Two uprights help to carry the hood of a robot cell, and a camera in that hood measures parts on the deck below. Design the upright. Heights are from the floor.

- It stands on a base rail whose top is at 151 mm and carries a hood rail whose underside is at 1,543.5 mm. Both are 40 mm wide steel tubes.
- A deck rail, also 40 x 40 mm, meets its front face between 736.5 and 776.5 mm and steadies it there.
- A cross rail of the same size joins the inner sides of the two uprights between 580 and 620 mm. A steel shelf welded on it ties it to the posts in front of them and behind, so it holds the uprights there too.
- Sheet panels lie flat on its front and its outer side.
- When the cell is pushed at the top, each upright takes 100 N sideways. It may sway by 1 mm at most above the deck rail.
- 240 a year.

Sway decides the section, not strength. Above the deck rail the post is free for 1,543.5 − 776.5 = 767 mm, and I treat it as a cantilever.

A 40 x 40 x 3 square tube has a second moment of area of about 97,000 mm⁴. Under 100 N its top moves 100 x 767³ / (3 x 210,000 x 97,000) = 0.74 mm. The post also bends in the 156.5 mm between the tops of the cross rail and the deck rail, and that slope adds 76,700 x 156.5 x 767 / (3 x 210,000 x 97,000) = 0.15 mm. Together that is 0.89 mm, within the 1 mm allowed. A 25 x 25 x 2 tube would move more than 5 mm. The stress is only 76,700 / 4,850 = 16 MPa, so plain S235 serves.

The 40 mm width also matches the rails above and below, so their faces line up and the panels lie flat across the joints.

The post is sawn square to 1,392.5 mm, with no holes. It is welded into the frame and powder-coated with it.

The part in FreeCAD (millimetres):

```python
"""Wall post. z = 0 is its lower end, 151 mm above the floor."""

import FreeCAD as App
import Part
from FreeCAD import Vector

SKIN = 1.5
TOP_Z = 1585
TUBE, TUBE_WALL = 40, 3           # welded frame
RAIL_Z = 111
FLOOR_Z, ROOF_Z = RAIL_Z + TUBE, TOP_Z - SKIN
HOOD_RAIL_Z = ROOF_Z - TUBE


def pad(size, z0, z1, r):
    """A rectangle with corners of radius r, between two levels of a plane."""
    x, y = size
    block = Part.makeBox(x, y, z1 - z0, Vector(-x / 2, -y / 2, z0))
    corners = [e for e in block.Edges if abs(e.tangentAt(e.FirstParameter).z) > 0.99]
    return block.makeFillet(r, corners)


def box_tube(length, high=TUBE):
    """EN 10219 tube, along z."""
    outside = pad((TUBE, high), 0, length, r=4)
    inside = pad((TUBE - 2 * TUBE_WALL, high - 2 * TUBE_WALL), 0, length, r=1)
    return outside.cut(inside)


def make_wall_post():
    return box_tube(HOOD_RAIL_Z - FLOOR_Z)


result = make_wall_post()
Part.show(result)
```
